Each axle of a 94 t vehicle hangs between two upright plates under the main beam. Braking pushes those plates along the vehicle, and they need bracing.

Take the corner where an upright's outer face meets the beam's underside as zero. The upright is 25 mm thick and runs down 502 mm, where it is 550 mm wide, to a horizontal foot plate, which sticks out 122 mm from the upright's face. The axle's pivot is 692 mm below the beam. Braking puts 95 kN on the axle. Its pivots can only push outward, so all of this lands on one upright. Ties join the two uprights from the beam down to 332 mm below it, and there they share the load. Two braces per upright stand 180 mm either side of the middle. You may use up to 350 mm along the beam. A weld runs along the corner itself, and another where the upright meets the foot plate. Road dirt, water and salt. We'll need 320 a year.

The bending moment grows from the pivot up to the beam, so the brace should widen upward. I cut it as a tapered web from 15 mm S355 plate by laser, to be welded along the beam, the upright and the foot.

Where the ties join them, each upright takes 47.5 kN and each brace half of that, 23.75 kN. At the beam this gives 23.75 × 0.692 = 16.4 kNm. The top edge is 300 mm long, of which 280 touches the beam. Counting the brace alone, its modulus there is 196,000 mm³ and the stress 84 MPa.

At the foot it is still 110 mm wide, of which 90 touches the plate. This is below the ties, so one upright takes all 95 kN and each brace 47.5 kN. The moment is 9.0 kNm and the stress about 445 MPa before the upright helps. Upright and braces together have a modulus of about 147,000 mm³ against 18 kNm, which brings it down to about 120 MPa. That width also leaves 12 mm of foot plate for the weld. The upper inner corner is cut off by 20 mm to pass over the existing weld. The lower one is cut off by 20 mm too, as a square corner would sit on the weld between upright and foot. The outer end is 30 mm high, so that it doesn't run out to a thin tip that would burn away in welding.

CAD program (CadQuery, mm):

```python
"""Pedestal gusset."""

import cadquery as cq

BELLY_Z = 1500
TYRE_D = 1615
AXLE_Z = TYRE_D / 2
BLOCK_TOP = 150
PEDESTAL_FOOT_T = 40
ALONG = "YZ"  # a sketch in y and z

UNDER_SPINE = BELLY_Z - AXLE_Z
FOOT_TOP = BLOCK_TOP + PEDESTAL_FOOT_T
GUSSET_T = 15
reach = 300
drop = UNDER_SPINE - FOOT_TOP
foot = 110

result = (
    cq.Workplane(ALONG)
    # both inner corners are cut off, to pass over the upright's welds
    .polyline([(0, -20), (20, 0), (reach, 0), (reach, -30), (foot, -drop), (20, -drop), (0, 20 - drop)])
    .close()
    .extrude(GUSSET_T / 2, both=True)
)
```
